Design the flexing toothed member of a 50 to 1 strain wave gear; 2,000 a year. It passes 25 Nm rated and 98 Nm momentarily to the output, while a two-lobed wave runs round it at up to 6,500 rpm. z = 0 is its mounting face.

- Clamped between a cover (z = 0) and a ring (71 mm bore, chamfered to 74 mm at the flange to clear the moving diaphragm), both centred on 90 mm, by twelve M3 screws on 84 mm from 0° and four from 15°. 76 × 1 O-rings seal both sides.
- A 49.1 mm bearing at z = 21 to 29 springs the far end 0.42 mm out and 0.40 mm in.
- The held mating ring has 102 teeth of module 0.5, tips on 51.4 mm, at z = 20 to 30. A cover closes the space at z = 30.
- A 53 mm bore surrounds it from z = 4 to 19.7; the teeth must pass through at assembly.
- A 46.5 mm hub stands inside it up to z = 8.5.

The part must bend twice per input turn and still carry 98 Nm. It is 42CrMo4, forged as a hat and heat treated, turned inside while thick, then turned thin and hobbed on a mandrel.

With 102 teeth held, 100 teeth give the ratio of 50. They are 0.8 mm high on a 0.5 mm rim, and their 51.7 mm tips pass the 53 mm bore.

The barrel is 0.25 mm thick: 98,000 / (2π × 24.7² × 0.25) = 102 MPa of shear. More wall would raise the bending stress. An R1.5 knee leads into a diaphragm that thins from about 0.26 mm to 0.19 mm at 63 mm diameter, which draws bending away from the knee. The flange is 2 mm thick.

The stroke grows along the barrel, from about 0.42 × 18/23 = 0.33 mm at the teeth's inner end to 0.50 mm at the open end. The tooth spaces are therefore cut 0.02 and 0.065 mm deeper toward those ends, and the tips drop by 0.1 mm.

CAD program (CadQuery, mm):

```python
"""Flexspline. Round and at rest, as it is cut.

In the unit its rim is sprung oval: the teeth then stand 0.57 mm deep in the circular spline at the
cam's long axis, and pass its tips by 0.25 at the short axis."""

import math
import cadquery as cq

RING_D = 90
LARGE_PCD, LARGE_HOLES = 84, 12
BOLT_HOLE = 3.5  # for the host's M3 screws
OUTPUT_TURN = 7
INPUT_TURN = 79
PILOT_PLAY = 0.02  # off the diameter of what goes into a pilot bore
EDGE = 0.3
LEAD_IN = 0.5
M3_CLEAR = 3.4
COVER_SCREWS = 4
LARGE_SCREW_AT = 180 / LARGE_HOLES
WAVE_OD = 49.1
WAVE_W = 8
MODULE = 0.5
PRESSURE_ANGLE = 20
FLEX_TEETH = 100
RIM_WALL = 0.5
TOOTH_H = 0.8
TOOTH_THINNING = 0.15
FLEX_ROOT_D = WAVE_OD + 2 * RIM_WALL
FLEX_TIP_D = FLEX_ROOT_D + 2 * TOOTH_H
SHIFT = (FLEX_ROOT_D / MODULE - FLEX_TEETH) / 2 + 1.25
CROWN_LAND, CROWN_OPEN, CROWN_INNER, TIP_DROP = 1, 0.065, 0.02, 0.1  # from a land over the balls, the hob sinks and the tips drop by so much toward the ends
FLEX_L, FLANGE_T, FLANGE_BORE = 29.5, 2, 75
BARREL_WALL, KNEE_R, ROOT_R = 0.25, 1.5, 0.8
DIAPHRAGM_T, WAIST_T, WAIST_D, WAIST_R = 0.28, 0.18, 63, 100  # it tapers from both edges to a waist, which takes bending off the knee
TOOTH_FACE, TOOTH_RAMP, RIM_LEAD, WAVE_BELOW_RIM = 9.5, 2, 0.2, 0.5
TEETH_FROM, BALL_ROW = FLEX_L - TOOTH_FACE, FLEX_L - WAVE_BELOW_RIM - WAVE_W / 2
RAMP_FROM, LAND_FROM, LAND_TO = TEETH_FROM - TOOTH_RAMP, BALL_ROW - CROWN_LAND / 2, BALL_ROW + CROWN_LAND / 2


def half_section(*corners):
    """Half of a round piece's section, from corners (diameter, z); a third number is a chamfer, or a radius if it is negative."""
    points = [(c[0] / 2, c[1]) for c in corners]
    section = cq.Sketch().polygon(points + points[:1])
    for d, z, size in [c for c in corners if len(c) == 3]:
        section.reset().vertices(cq.selectors.NearestToPointSelector((d / 2, z, 0)))
        if size > 0:
            section.chamfer(size)
        else:
            section.fillet(-size)
    return section.reset()


def flex_flank(d, sunk=0):
    """Half the angle that a flexspline tooth spans at this diameter, where the hob is sunk so far: an involute."""
    pressure, pitch_d = math.radians(PRESSURE_ANGLE), MODULE * FLEX_TEETH
    here = math.acos(pitch_d * math.cos(pressure) / d)
    thickness = MODULE * math.pi / 2 + 2 * (MODULE * SHIFT - sunk) * math.tan(pressure) - TOOTH_THINNING
    return thickness / pitch_d + math.tan(pressure) - pressure - math.tan(here) + here


def polar(d, angle):
    return d / 2 * math.cos(angle), d / 2 * math.sin(angle)


def flex_space(z, sunk):
    """Section of one hobbed space of the flexspline, about the x axis."""
    steps = FLEX_ROOT_D - 2 * sunk, FLEX_ROOT_D + TOOTH_H, FLEX_TIP_D + 0.2
    left, right = ([polar(d, side * (math.pi / FLEX_TEETH - flex_flank(d, sunk))) for d in steps] for side in (1, -1))
    return (
        cq.Workplane("XY", origin=(0, 0, z))
        .moveTo(*left[0])
        .threePointArc(left[1], left[2])
        .lineTo(*right[2])
        .threePointArc(right[1], right[0])
        .close()
        .val()
    )


def crowned_space():
    """One space along the whole face: shallowest over the balls."""
    crown = (RAMP_FROM, CROWN_INNER), (LAND_FROM - CROWN_LAND, CROWN_INNER), (LAND_FROM, 0), (LAND_TO, 0), (FLEX_L, CROWN_OPEN)
    return cq.Solid.makeLoft([flex_space(z, sunk) for z, sunk in crown], True)


barrel, back, tooth_end = WAVE_OD + 2 * BARREL_WALL, FLANGE_T - DIAPHRAGM_T, FLEX_TIP_D - 2 * TIP_DROP
hat = cq.Workplane("XZ").placeSketch(half_section(
    (FLANGE_BORE, 0, EDGE), (RING_D - PILOT_PLAY, 0, LEAD_IN), (RING_D - PILOT_PLAY, FLANGE_T, EDGE), (barrel, FLANGE_T, -KNEE_R),
    (barrel, RAMP_FROM), (tooth_end, TEETH_FROM), (FLEX_TIP_D, LAND_FROM), (FLEX_TIP_D, LAND_TO), (tooth_end, FLEX_L, EDGE), (WAVE_OD, FLEX_L, RIM_LEAD),
    (WAVE_OD, back, -KNEE_R - BARREL_WALL), (WAIST_D, FLANGE_T - WAIST_T, -WAIST_R), (FLANGE_BORE, back, -ROOT_R),
)).revolve(360, (0, 0, 0), (0, 1, 0))

bolt_holes = cq.Workplane("XY").polarArray(LARGE_PCD / 2, 0, 360, LARGE_HOLES).circle(BOLT_HOLE / 2).extrude(FLANGE_T)
screw_holes = cq.Workplane("XY").polarArray(LARGE_PCD / 2, LARGE_SCREW_AT, 360, COVER_SCREWS).circle(M3_CLEAR / 2).extrude(FLANGE_T)
hat = hat.cut(bolt_holes).cut(screw_holes)

space = crowned_space()
spaces = (
    cq.Workplane("XY")
    .polarArray(0, INPUT_TURN - OUTPUT_TURN + 180 / FLEX_TEETH, 360, FLEX_TEETH)  # a tooth stands over each end of the cam's long axis
    .eachpoint(lambda place: space.moved(place))
)

result = hat.cut(spaces)
```
